- Job: turntable of a floor robot's laser scanner, 300 rpm, indoors, 100,000 a year.
- Datum: turning axis; heights above the floor.
- Bearing: 32 mm outside, from 70 to 77 mm; its outer ring turns with the rotor.
- Belt: round, 1.5 mm, endless, 200 mm long, to run at 72 mm height stretched by about 5%. The motor's pulley has a 10 mm pitch diameter, 50 mm off the axis.
- Laser module: rests at 78.6 mm height, two 2.2 mm screws at (±20.5, 4).
- Hood: 60 mm across, rests at 78 mm. Three 2.2 mm screws at 21.5 mm radius (90, 210, 330 degrees) pull it onto seats at 91.2 mm.
- Light fork: 2 mm slot at 22.6 mm radius, open upward from 65.8 to 69.5 mm. The rotor must give it angle, speed and a zero mark. The floor beneath lies at 67.1 mm.
- Room: 32 mm radius.

Everything here shares one axis, so a single moulding keeps it true. ABS is stiff enough for the small belt load, and two slides form the belt's groove.

The belt sets the pulley. Stretched by 5% it is 210 mm long, which over 50 mm centres and a 10 mm pulley gives a 54 mm pitch diameter. The groove's floor is therefore at 26.25 mm radius.

The hub's bore is 32.04 mm at the top and opens slightly downward, for a bonded bearing. A lip above it seats on the outer ring. A web 1.6 mm thick joins hub and groove. From the groove the wall flares to 30 mm radius at 78 mm height, to meet the hood.

Two bosses end at 78.6 mm for the module, and three posts at 91.2 mm for the hood.

Fifteen teeth hang into the fork's slot. They are 1.2 mm thick and flat, which leaves at least 0.3 mm on each side as they swing through the straight slot, and end at 67.5 mm, 0.4 mm over the floor. One is half as wide and marks zero.

The model, in CadQuery:

```python
"""Scanner rotor."""

import math
import cadquery as cq

DRAFT = 0.6  # degrees, on hidden walls, ribs and bores
PILOT_S = 1.75
BOSS_S = 4.8
BELT_Z = 72
BELT_D = 1.5
SCAN_PULLEYS = (54, 10)
TEETH, TEETH_R, TEETH_Z, TOOTH_W = 15, (22, 23.2), 67.5, 4.4  # the ring that gives the angle; one tooth is half as wide and marks zero
HOOD_R, HOOD_Z, HOOD_SCREW_R = 30, (78, 94.5), 21.5


def step(start, angle, r):
    return start[0] + r * math.cos(math.radians(angle)), start[1] + r * math.sin(math.radians(angle))


def rods(points, d, z0, z1):
    """Round bosses or holes, d across at z0."""
    length = abs(z1 - z0)
    rod = cq.Solid.makeCone(
        d / 2,
        d / 2 - length * math.tan(math.radians(DRAFT)),
        length,
        cq.Vector(0, 0, z0),
        cq.Vector(0, 0, math.copysign(1, z1 - z0)),
    )
    return cq.Workplane("XY").pushPoints(points).eachpoint(lambda loc: rod.moved(loc))


HOOD_SCREWS = [step((0, 0), a, HOOD_SCREW_R) for a in (90, 210, 330)]
LASER_SCREWS = [(-20.5, 4), (20.5, 4)]

floor, rim = SCAN_PULLEYS[0] / 2 - BELT_D / 2, HOOD_Z[0]
outside = [(floor + 2, 69.8), (floor + 2, 70.6), (floor, BELT_Z - 0.65), (floor, BELT_Z + 0.65), (floor + 2, 73.6), (HOOD_R - 0.1, 76.6), (HOOD_R, rim)]
inside = [(HOOD_R - 1.8, rim), (HOOD_R - 1.9, 77), (floor - 1.6, 73.2), (floor - 1.7, 71.4), (17.8, 71.4), (17.7, 78.6), (14.4, 78.6), (14.4, 77), (16.02, 77), (16.09, 69.8)]

rotor = (
    cq.Workplane("XZ")
    .polyline([*outside, *inside])
    .close()
    .revolve(360, (0, 0, 0), (0, 1, 0))
    .union(rods(HOOD_SCREWS, BOSS_S, 71.4, 91.2))
    .union(rods(LASER_SCREWS, BOSS_S, 71.4, 78.6))
)

pitch = 360 / TEETH
tooth_r, tooth_t = sum(TEETH_R) / 2, TEETH_R[1] - TEETH_R[0]
teeth = (
    cq.Workplane("XY", origin=(0, 0, TEETH_Z))
    .polarArray(tooth_r, 90 + pitch, 360 - 2 * pitch, TEETH - 1)
    .rect(tooth_t, TOOTH_W)
    .extrude(69.8 - TEETH_Z)
)
zero_tooth = (
    cq.Workplane("XY", origin=(0, 0, TEETH_Z))
    .center(TOOTH_W / 4, tooth_r)
    .rect(TOOTH_W / 2, tooth_t)
    .extrude(69.8 - TEETH_Z)
)
rotor = rotor.union(teeth).union(zero_tooth)

rotor = rotor.cut(rods(HOOD_SCREWS, PILOT_S + 0.05, 91.2, 82)).cut(rods(LASER_SCREWS, PILOT_S, 78.6, 71.4))

result = rotor
```
